A folding drone arm is locked by a spring-loaded bar that slides between two upright side plates. This part is the fixed end that the spring pushes against.
- The plates' inner faces are 17 mm apart, and each plate is 5 mm thick. Each has a 3.0 mm hole, the two on one axis.
- The part must keep the plates 17 mm apart there, and not stand out past their outer faces.
- Midway between the plates, an M3 guide screw slides through it, square to the holes' axis.
- On one side, a coil spring of 4.6 mm outside diameter round that screw presses with up to 15 N and must stay centred. On the other side, an M3 locknut on the screw comes to rest with about 5 N.
- Used outdoors in the wet; 6,000 a year.

Everything here is round or drilled, so it is a turned pin with one cross hole. I make it of 303 stainless, which cuts freely and needs no coating in the wet.

The body is 5 mm in diameter and 17 mm long, so its shoulders space the plates. Spigots of 2.95 mm enter the 3.0 mm holes for 4.5 mm, which leaves them 0.5 mm short of the outer faces.

The cross hole is 3.2 mm, so the M3 screw slides freely, and 0.9 mm of steel remains above and below it. On the spring's side it has a 90° countersink 5 mm across. The 4.6 mm coil settles into that cone and centres itself, clear of the thread. The other side has a 4 mm countersink, which leads the screw in and still leaves the nut a rim to rest on.

The part in CadQuery (millimetres):

```python
"""Spring anchor. Spaces the cheeks, seats the spring and guides the lock's screw."""

import cadquery as cq

M2, M25, M3 = 2, 2.5, 3
CLEAR = {M2: 2.2, M25: 2.7, M3: 3.2}
CHEEK_T = 5
CHEEK_Y = 11
CHEEK_IN = CHEEK_Y - CHEEK_T / 2
ANCHOR_D = 5
SPIGOT_D = 3
SPIGOT_PLAY = 0.05
SPIGOT_LONG = 4.5
SPRING_SEAT, GUIDE_LEAD_IN = 5, 4  # countersinks on the spring's side and on the nut's
PIN_CHAMFER = 0.3


def countersink(across):
    """A 90 degree cone down from z = 0."""
    return (
        cq.Workplane("XZ")
        .polyline([(0, 1), (0, -across / 2), (across / 2 + 1, 1)])
        .close()
        .revolve(360, (0, 0, 0), (0, 1, 0))
    )


def shouldered_pin(body_d, body_half, end_d, half):
    c = PIN_CHAMFER
    side = [(0, half), (end_d / 2 - c, half), (end_d / 2, half - c), (end_d / 2, body_half), (body_d / 2, body_half)]
    return (
        cq.Workplane("XZ")
        .polyline([(r, -z) for r, z in side] + side[::-1])
        .close()
        .revolve(360, (0, 0, 0), (0, 1, 0))
    )


part = shouldered_pin(ANCHOR_D, CHEEK_IN, SPIGOT_D - SPIGOT_PLAY, CHEEK_IN + SPIGOT_LONG)
part = part.cut(cq.Workplane("YZ").circle(CLEAR[M3] / 2).extrude(ANCHOR_D, both=True))
for turn, across in ((90, SPRING_SEAT), (-90, GUIDE_LEAD_IN)):
    part = part.cut(countersink(across).translate((0, 0, ANCHOR_D / 2)).rotate((0, 0, 0), (0, 1, 0), turn))

result = part
```
